This blade carries the lower cutting edge of one-handed sheet-metal snips. Datum: bolt axis at (0, 0), x toward the handles, y up, z = 0 on the face where the two blades slide.

- Turns on a plain 8.93 mm shank; the bolt's 14 mm head bears 6 mm from the sliding face.
- Driven by a 4.85 mm pin at (51.3, 15.9), in a channel 6.8 mm wide centred on z = 0. The channel's back closes it above the tail from x = 46.5 on, 9.9 mm from the pin's axis. A leg of the spring, 2 mm wire, runs under the tail and comes within 7.5 mm of that axis. Pin load up to 2.0 kN.
- Must clear a coil 15 mm across round (25.5, 0), and the handles' noses, which reach 10 mm from that point toward the bolt. All of these float 1.1 mm either way along x.
- Turns 4.4° to close and 3.4° to open from this position.
- Its partner lies turned over about the x axis and must come from the same heavy tooling.
- Cuts 1.2 mm mild steel, at least 30 mm per stroke, also in wide curves. The sheet must not slide forward, and the tips must overlap when shut.
- Used wet. 200,000 a year.

The blade needs a hard edge on a tough body, and a tail that steps sideways onto the sliding plane. I drop forge it in 42CrMo4, which forms that step without milling it from thick plate. The partner can use the same forging, with its own holes and edge.

The 7 mm boss is spot-faced to 6 mm for the bolt head, and the 9 mm bore leaves 0.07 mm of running play. The tail is 6 mm thick, so it has 0.4 mm on each side in its channel, and its hole is 5 mm.

The edge is a shallow arc with a 75° wedge, about 38 mm long, so the blades cross at one point. Serrations 0.15 mm deep grip the sheet. Behind a land about 4 mm wide the face falls away at 10°, to let the cut curve. The land is set 0.024 mm toward the partner at the tip, to keep the edges in contact. The body is tempered to 35 HRC, the edge induction-hardened to 56 HRC, and the blade chrome plated against rust.

The part in CadQuery (millimetres):

```python
"""Lower blade."""

from math import atan2, cos, radians, sin, tan
import cadquery as cq

PIVOT_X = 25.5  # centre bolt to handle pivot
SPREAD = radians(10)  # each handle to the centre line
TAIL_PIN = (28.2, 11.2)
TAIL_EYE = (PIVOT_X + TAIL_PIN[0] * cos(SPREAD) - TAIL_PIN[1] * sin(SPREAD), TAIL_PIN[0] * sin(SPREAD) + TAIL_PIN[1] * cos(SPREAD))
PIN_D = 5
BLADE = [(-55.5, -2.3, 1.1), (-55.5, -6.1, 1.7), (-36, -13.8, 80), (11.8, -12, 11), (12.8, 11.6, 11), (27, 12.2, 40), (49, 9.4, 20),
         (57.8, 9.4, 6.4), (57.8, 22.5, 6.4), (44.6, 22, 1), (44.6, 26.8, 1.7), (17.5, 24.5, 35), (-2.5, 13.6, 28), (-13.1, 2.1, 10), (-35, 1.3, 110)]
BOSS_T, TAIL_T, PARTING, DRAFT, FACE_STOCK, EDGE_R = 7, 6, 2, 6, 1, 1
BLADE_T = 6
HEAD_SEAT_D = 14.5
HUMP = [(-60, 5.5, 0), (-19, 8.6, 5), (-7, BOSS_T, 6)]  # the jaw swells ahead of the boss
CROWN = [(-57, -5.8, 3.2), (-46, -10.1, 4.9), (-34, -12.8, 6.4), (-22, -13.6, 7.2), (-12, -13.8, 7.6), (-2, -16, 8.4)]  # x, back, height
FLANK_FOOT = [(-58, -2.6), (-45, -0.3), (-30, 1.4), (-19, 2.1), (-14.5, 2.9), (-12, 4.5), (-9.5, 7.8), (-7, 13)]
FLANK_TOP = [(-58, -11), (-45, -10.8), (-30, -8.6), (-19, -7.4), (-14, -5.6), (-10.5, -1.5), (-7.5, 5), (-5, 13)]
LAND, RELIEF = [(-58, -7.6), (-45, -5.3), (-30, -3.6), (-18, -3.3), (-12, -5.5), (-7, -10), (-3, -14.5)], radians(10)
EDGE, BEVEL = [(-57, -3.8), (-36, -0.3), (-17, 1)], radians(75)  # the cutting edge is an arc from tip to throat
EDGE_ANGLE = atan2(EDGE[-1][1] - EDGE[0][1], EDGE[-1][0] - EDGE[0][0])
UP_BEVEL = cq.Vector(sin(EDGE_ANGLE) * cos(BEVEL), -cos(EDGE_ANGLE) * cos(BEVEL), sin(BEVEL))
THROAT = (-11.5, 6)  # the ground bevel runs out through the throat in an arc that ends here
SET, SET_START = 0.024, -20  # each land is set toward the other blade, by so much at the tip, so the edges wipe under pressure
TEETH, TOOTH_PITCH, TOOTH_DEPTH = 32, 1.2, 0.15  # serrations of the lower edge
RAMP_ANGLE, RAMP_START, RAMP_END = radians(33), 17, 26
RECESS, RECESS_DEPTH, RECESS_SLOPE = [(19.6, 22.5, 2), (25, 13.6, 2), (44, 14, 2), (44, 25, 2)], 0.9, 2.5
BORE_D = 9


def outline(corners, plane="XY"):
    """The closed outline through corners (x, y) or (x, y, radius), each rounded by its radius, lying in plane."""
    points, ends = [cq.Vector(*c[:2]) for c in corners], []
    for k, (p, corner) in enumerate(zip(points, corners)):
        back, on = (points[k - 1] - p).normalized(), (points[(k + 1) % len(points)] - p).normalized()
        leg = corner[2] / tan(back.getAngle(on) / 2) if any(corner[2:]) else 0
        ends.append((p + back * leg, p + on * leg))
    wire = cq.Workplane(plane).moveTo(ends[-1][1].x, ends[-1][1].y)
    for corner, (start, end) in zip(corners, ends):
        wire = wire.lineTo(start.x, start.y)
        if any(corner[2:]):
            wire = wire.tangentArcPoint((end.x, end.y), relative=False)
    return wire.close()


def upright(angle):
    """The plane that holds z and the direction at angle to x."""
    return cq.Plane((0, 0, 0), (cos(angle), sin(angle), 0), (sin(angle), -cos(angle), 0))


def curved_face(points, corners, z=0):
    """A level face with one side curved through points."""
    side = cq.Workplane("XY", origin=(0, 0, z)).spline(points, parameters=list(range(len(points))))
    for corner in corners:
        side = side.lineTo(*corner)
    return cq.Face.makeFromWires(side.close().val())


def make_forging():
    """The blade as forged, with stock on the inner face (z = 0) and along the edge."""
    half, top = TAIL_T / 2, HUMP[1][1]
    ramp = [(-70, -FACE_STOCK), (RAMP_START + 1, -FACE_STOCK, 4), (RAMP_END - 1, -half, 4), (70, -half), (70, half),
            (RAMP_END, half, 4), (RAMP_START, BOSS_T, 4), (8, BOSS_T), (2, top + 1), (-70, top + 1)]
    forging = (
        outline(BLADE, cq.Plane.XY(origin=(0, 0, PARTING)))
        .extrude(top - PARTING, taper=DRAFT)
        .mirror("XY", (0, 0, PARTING), union=True)
        .intersect(outline([*HUMP, (70, BOSS_T), (70, -top), (-60, -top)], "XZ").extrude(40, both=True))
        .intersect(outline(ramp, upright(RAMP_ANGLE)).extrude(70, both=True))  # brings the tail onto the middle plane
    )
    sides = [e for f in forging.faces().vals() if abs(f.normalAt().z) < 0.2 for e in f.Edges()]
    rims = [e for e in sides if sum(e.isSame(other) for other in sides) == 1]
    forging = forging.newObject(rims).fillet(EDGE_R)

    # the jaw's crowned back, and the flank that leads the cut strip past the boss
    foot = PARTING + 0.3
    arcs = [
        cq.Workplane("YZ", origin=(x, 0, 0))
        .bezier([(y, foot), (y + 0.6, h), (y + 2, h + 0.3), (16, h)])
        .lineTo(16, h + 9)
        .lineTo(y - 5, foot + 15)
        .lineTo(y - 5, foot)
        .close()
        .val()
        for x, y, h in CROWN
    ]
    forging = forging.cut(cq.Solid.makeLoft(arcs))
    flank = [curved_face(side, [(-58, 13)], z).outerWire() for side, z in ((FLANK_FOOT, foot), (FLANK_TOP, top))]
    forging = forging.cut(cq.Solid.makeLoft(flank, True))

    # the inner face falls away behind the land, to let the tool follow a curve
    behind_land = curved_face(LAND, [(-3, -30), (-58, -30)])
    forging = forging.cut(cq.Solid.extrudeLinear(behind_land, cq.Vector(0, -cos(RELIEF), sin(RELIEF)) * 14))
    lean = radians(2 * DRAFT)
    forging = forging.cut(cq.Solid.extrudeLinear(behind_land, cq.Vector(0, sin(lean), -cos(lean)) * (2 * FACE_STOCK)))

    # a recess on each side of the tail, running out toward the shoulder
    recess = (
        outline(RECESS, cq.Plane.XY(origin=(0, 0, -half - 0.3)))
        .extrude(RECESS_DEPTH + 0.3, taper=45)
        .rotate((RECESS[0][0], 0, -half), (RECESS[0][0], 1, -half), RECESS_SLOPE)
    )
    return forging.cut(recess).cut(recess.mirror("XY"))


# The edge from tip to throat: serrations along an arc
arc = cq.Edge.makeThreePointArc(*(cq.Vector(*p) for p in EDGE))
serrations = [
    arc.positionAt(k * TOOTH_PITCH / 2 / arc.Length()) - cq.Vector(0, k % 2 * TOOTH_DEPTH, 0)
    for k in range(2 * TEETH + 1)
]
run_out = cq.Edge.makeTangentArc(cq.Vector(*EDGE[-1]), arc.tangentAt(1), cq.Vector(*THROAT))
middle = run_out.positionAt(0.5)
beyond = (
    cq.Workplane("XY")
    .polyline([(p.x, p.y) for p in serrations] + [EDGE[-1]])
    .threePointArc((middle.x, middle.y), THROAT)
    .lineTo(EDGE[0][0], THROAT[1])
    .close()
)
bevel = cq.Solid.extrudeLinear(
    cq.Face.makeFromWires(beyond.val()).translate(UP_BEVEL * -BLADE_T), UP_BEVEL * (2 * BLADE_T)
)

bearing_face = outline([(-10, 0), (RAMP_START, 0, FACE_STOCK), (RAMP_START, -5), (-10, -5)], upright(RAMP_ANGLE)).extrude(70, both=True)
land = outline([(EDGE[0][0], -SET), (SET_START, 0), (0, 0), (0, -5), (EDGE[0][0], -5)], "XZ").extrude(20, both=True)  # with its set
head_seat = cq.Workplane("XY", origin=(0, 0, BLADE_T)).circle(HEAD_SEAT_D / 2).extrude(BOSS_T)
bore = cq.Workplane("XY").circle(BORE_D / 2).extrude(20, both=True)
tail_eye = cq.Workplane("XY").center(*TAIL_EYE).circle(PIN_D / 2).extrude(20, both=True)

result = make_forging().cut(bearing_face).cut(land).cut(bevel).cut(head_seat).cut(bore).cut(tail_eye)
```
